Twelve keys call stations on a tuner: ten digits and two functions, in two rows. Design the caps and whatever carries and returns them.

Datum: the first digit of the upper row, and the panel's front face. Columns lie at 0, 14.5, 29, 43.5, 58 and 77.5 mm; the lower row is 10.5 mm down. The 2 mm panel has openings of 11.7 × 6.2 mm, and 15.2 × 6.2 mm in the last column, all with corners of 2 mm radius. A 2 mm plastic wall has its front at depth 8 mm. Behind each key it has a 4 mm hole, and a switch whose button tops out at 13.5 mm, closing after 0.25 mm at 1.6 N.

Free room ends 14 mm above the upper row, 3.5 mm below the lower, 14 mm left of the datum and 94 mm right.

A key should click at 1 to 3 N within 0.5 mm, and survive a 30 N thumb. We build 30,000 sets a year.

One ABS moulding carries all twelve keys, so there are no loose caps or springs to place. A spine above the upper row sits on the wall, with six 2 mm pegs through it whose ends are formed hot into 4 mm heads.

Each cap hangs on two arms 0.9 mm thick. The upper caps have theirs at the top edge, 1.4 mm wide. The lower caps' arms are 1 mm wide and pass beside the upper caps, in gaps of 4 mm at the narrowest, then run down beside their own.

A post behind each cap ends 0.05 mm short of the switch, so it closes after 0.30 mm. The upper row, 11 mm below the spine, is stiffer: its arms add 3 · 2,300 · 0.17 · 0.3 / 11³ = 0.26 N, 1.9 N in all.

Pushed in the middle, a cap stops on its closed switch at 0.30 mm: the switch takes the 30 N, and must be rated for it. Two heels behind each cap's top edge meet the wall after 0.5 mm and spare the arms when a hard thumb tips the cap. Caps have 0.6 mm of play and stand 2 mm proud.

The model, in CadQuery:

```python
"""Preset keys, in the tuner's axes: x to the right, y rearward from the panel's front face, z up.

The first digit of the upper row lies at x = 37.5, z = 69.
"""

import cadquery as cq

WALL, DRAFT = 2, 0.6  # extrusion and mouldings
OPENING_R, PLAY = 2, 0.6  # the openings are milled, not punched
KEY_PITCH = 14.5
KEY_H, KEY_FACE = 5, -2
PRESET_ROOT = 80
ROWS = [(69, "12345", False), (58.5, "67890", True)]  # height, digits, arms beside
PRESET_KEYS = [(x, z, w, beside) for z, digits, beside in ROWS
               for x, w in (*[(37.5 + i * KEY_PITCH, 10.5) for i in range(len(digits))], (115, 14))]
ARM_Y, ARM_T, ARM_W, ARM_INSET = 7, 0.9, 1.4, 2.2  # rear face of arms and caps; an arm's section, and its place from the cap's side
SIDE_ARM_W, SIDE_ARM_OUT = 1, 1.15  # the same for an arm beside its cap
HEEL = 0.5  # pads behind a cap's top edge: they and its lower edge land on the base, and spare the arms
SPINE_H, SPINE_T, PEG_D, PEG_EAR, PEG_OUT = 2, 2.4, 2, 3.4, 4  # each peg stands on an ear between a key's arms
STAKE_D, STAKE_TOP, STAKE_H = 4, 3, 0.9  # a peg's head, formed hot behind the base
PUSHER_W, PUSHER_H, PUSHER_GAP = 1.4, 2, 0.05  # a switch closes before the heels land; over a high one the arms give
BASE_Y = 8  # front of the base, the plastic wall behind the panel
BASE_BACK = BASE_Y + WALL
DISPLAY_Y = 20.5
TACT_H = 7


def front(y):
    """The plane at depth y, seen from the front: its axes are x and z, and it faces the user."""
    return cq.Workplane("XZ", origin=(0, y, 0))


def arms(w, beside):
    """How far a key's arms lie from its middle, and their width."""
    return (w / 2 + SIDE_ARM_OUT, SIDE_ARM_W) if beside else (w / 2 - ARM_INSET, ARM_W)


def pegs(keys):
    return sorted({(x, PRESET_ROOT - PEG_OUT) for x, z, w, beside in keys})


def rounded(w, h, r):
    return cq.Sketch().rect(w, h).vertices().fillet(r)


def key_cap(w, h, face, root, arm_x, arm_w):
    """One key about its middle: the cored cap, its pusher and heels, and the arms up to height root."""
    skin = 1
    pocket = (w - PUSHER_W) / 2 - skin
    cap = (
        front(ARM_Y)
        .placeSketch(rounded(w, h, OPENING_R - PLAY))
        .extrude(ARM_Y - face, taper=DRAFT)
        .faces("<Y")
        .edges()
        .fillet(0.5)
    )
    uprights = (
        front(ARM_Y)
        .pushPoints([(-arm_x, root / 2), (arm_x, root / 2)])
        .rect(arm_w, root)
        .extrude(ARM_T)
    )
    crossbar = front(ARM_Y).moveTo(0, -ARM_W / 2).rect(2 * arm_x + arm_w, ARM_W).extrude(ARM_T)
    pockets = (
        front(ARM_Y)
        .rarray(PUSHER_W + pocket, 1, 2, 1)
        .placeSketch(rounded(pocket, h - 2 * skin, 0.6))
        .extrude(ARM_Y - face - skin - 0.2, taper=DRAFT)
    )
    pusher = (
        cq.Workplane("ZX", origin=(0, ARM_Y, 0))
        .rect(PUSHER_H, PUSHER_W)
        .extrude(DISPLAY_Y - TACT_H - PUSHER_GAP - ARM_Y, taper=DRAFT)
    )
    heels = (
        front(ARM_Y)
        .pushPoints([(s * (w / 2 - ARM_INSET), (h - skin) / 2) for s in (-1, 1)])
        .rect(1.2, skin)
        .extrude(-HEEL)
    )
    return cap.union(crossbar.union(uprights)).cut(pockets).union(pusher).union(heels)


keys = PRESET_KEYS

left = min(x - arms(w, beside)[0] for x, z, w, beside in keys) - ARM_W
right = max(x + arms(w, beside)[0] for x, z, w, beside in keys) + ARM_W
comb = (
    front(BASE_Y)
    .moveTo((left + right) / 2, PRESET_ROOT + SPINE_H / 2)
    .rect(right - left, SPINE_H)
    .extrude(SPINE_T)
    .edges("|Y")
    .fillet(0.5)
)

# a peg with its head, about the y axis
peg = (
    cq.Workplane("XY")
    .polyline([
        (0, BASE_Y),
        (PEG_D / 2, BASE_Y),
        (PEG_D / 2, BASE_BACK),
        (STAKE_D / 2, BASE_BACK),
        (STAKE_TOP / 2, BASE_BACK + STAKE_H),
        (0, BASE_BACK + STAKE_H),
    ])
    .close()
    .revolve(360, (0, 0, 0), (0, 1, 0))
)
for x, z in pegs(keys):
    ear = (
        front(BASE_Y)
        .moveTo(x - PEG_EAR / 2, z)
        .threePointArc((x, z - PEG_EAR / 2), (x + PEG_EAR / 2, z))
        .lineTo(x + PEG_EAR / 2, z + PEG_OUT)
        .lineTo(x - PEG_EAR / 2, z + PEG_OUT)
        .close()
        .extrude(SPINE_T)
    )
    comb = comb.union(ear).union(peg.translate((x, 0, z)))

for x, z, w, beside in keys:
    cap = key_cap(w, KEY_H, KEY_FACE, PRESET_ROOT - z, *arms(w, beside))
    comb = comb.union(cap.translate((x, 0, z)))

result = comb
```
